Inside a lift's runway, a steel bar pulls the ropes along 1,743 mm of track. It has a wing at each side, and every wing needs a sliding piece above and below. That makes 4,000 a year.

- The wing is 25 mm thick in the direction of travel. Its faces have two M6 threaded holes, 22 mm apart across the travel.
- Each wing face is 11 mm from its track, which is painted steel.
- An upright wall of the track stands 25 mm outboard of the holes' midpoint.
- Load: about 50 N on each lower piece; the upper ones only steady the bar.
- No grease, because dust and grit get in.
- Steel may not touch the track before 1 mm has worn away.
- Replaceable with hand tools.

Dry sliding under a light load suits acetal. At 50 N on 36 x 46 mm the pressure is only 0.03 MPa.

The pad is 10 mm thick, which leaves 1 mm to the track, so paint and weld distortion don't jam the bar. It is 36 mm long in the direction of travel, 5.5 mm more than the wing at each edge, so plastic leads and not the steel. Across the travel it measures 46 mm and stays 2 mm off the track's wall. The corners are rounded 4 mm.

Two countersunk M6 screws hold it. The 90 degree sinks are 15.4 mm wide at the surface, so a 13.4 mm head lies 1 mm deep. That is the wear the pad may take before steel meets the track.

The outline is laser-cut from sheet. The 6.6 mm holes and their sinks are drilled.

The part in FreeCAD (millimetres):

```python
"""Slide pad."""

import FreeCAD as App
import Part
from FreeCAD import Vector

PAD_L = 46
PAD_T = 10
PAD_SCREW_PITCH = 22
PAD_HOLE = 6.6
PAD_SINK = 15.4

pad = Part.makeBox(36, PAD_L, PAD_T, Vector(-18, -PAD_L / 2, 0))
vertical_edges = [e for e in pad.Edges if abs(e.tangentAt(e.FirstParameter).z) > 0.99]
result = pad.makeFillet(4, vertical_edges)

for y in (-PAD_SCREW_PITCH / 2, PAD_SCREW_PITCH / 2):
    hole = Part.makeCylinder(PAD_HOLE / 2, PAD_T, Vector(0, y, 0))
    # 90 degree countersink: as deep as its radius
    sink = Part.makeCone(PAD_SINK / 2, 0, PAD_SINK / 2, Vector(0, y, PAD_T), Vector(0, 0, -1))
    result = result.cut(hole).cut(sink)

Part.show(result)
```
